Spatter from a spot weld flies at the slides and screws of a welding head, and this shield covers them from the front. Taking the head's front edge as x = 0 and the needles' plane as datum, the only support is the head's tail, 14 mm in front of that plane, with M4 threads at x = 95, z = ±14 and its end at x = 105; screw heads to be covered stand 12.3 mm forward at x = 14 and 26, z = ±21, and are 7 mm across. The needles' clamp screws at x = −6 must stay within reach of a key, cable lugs start at z = ±30, the head moves 40 mm at 200 mm/s, and 120 shields are needed a year.

The support plane already lies 1.7 mm in front of the highest screw heads, so a flat sheet clears them and no bend is needed. It is laser-cut from 2 mm aluminium and anodised.

The width of 54 mm covers the screws, whose heads end 24.5 mm from the middle, and stays 3 mm short of the cable lugs. It begins at x = 0, which leaves the needles' clamp screws open, so a needle can be changed with the shield on. The front corners are cut back to a width of 40 mm.

Two 4.5 mm holes at the tail hold it. The rest stands free, up to 95 mm from the screws, which does no harm to a piece of about 30 g. The sheet has no other hole. No screw or key needs one, and an 11 mm hole on the middle line at x = 18 would let spatter through to the 8 mm gap between the needle slides, which the shield is there to cover.

The model, in CadQuery:

```python
"""Head shield, drawn lying flat: x is the brief's x plus 100, y is the brief's z, and the face z = 0 lies on the head's tail."""

import cadquery as cq

CLEARANCE = {3: 3.4, 4: 4.5, 5: 5.5, 6: 6.6, 8: 9, 10: 11}
BODY_X = (100, 108, 185, 205)
SHIELD_SCREWS = [(195, -14), (195, 14)]
SHIELD_T = 2


def make_head_shield():
    return (
        cq.Workplane("XY")
        .polyline([
            (BODY_X[0], -20),
            (BODY_X[0] + 7, -27),
            (BODY_X[3], -27),
            (BODY_X[3], 27),
            (BODY_X[0] + 7, 27),
            (BODY_X[0], 20),
        ])
        .close()
        .extrude(SHIELD_T)
        .edges("|Z")
        .fillet(2)
        .faces(">Z")
        .workplane(origin=(0, 0, SHIELD_T))
        .pushPoints(SHIELD_SCREWS)
        .hole(CLEARANCE[4])
    )


result = make_head_shield()
```
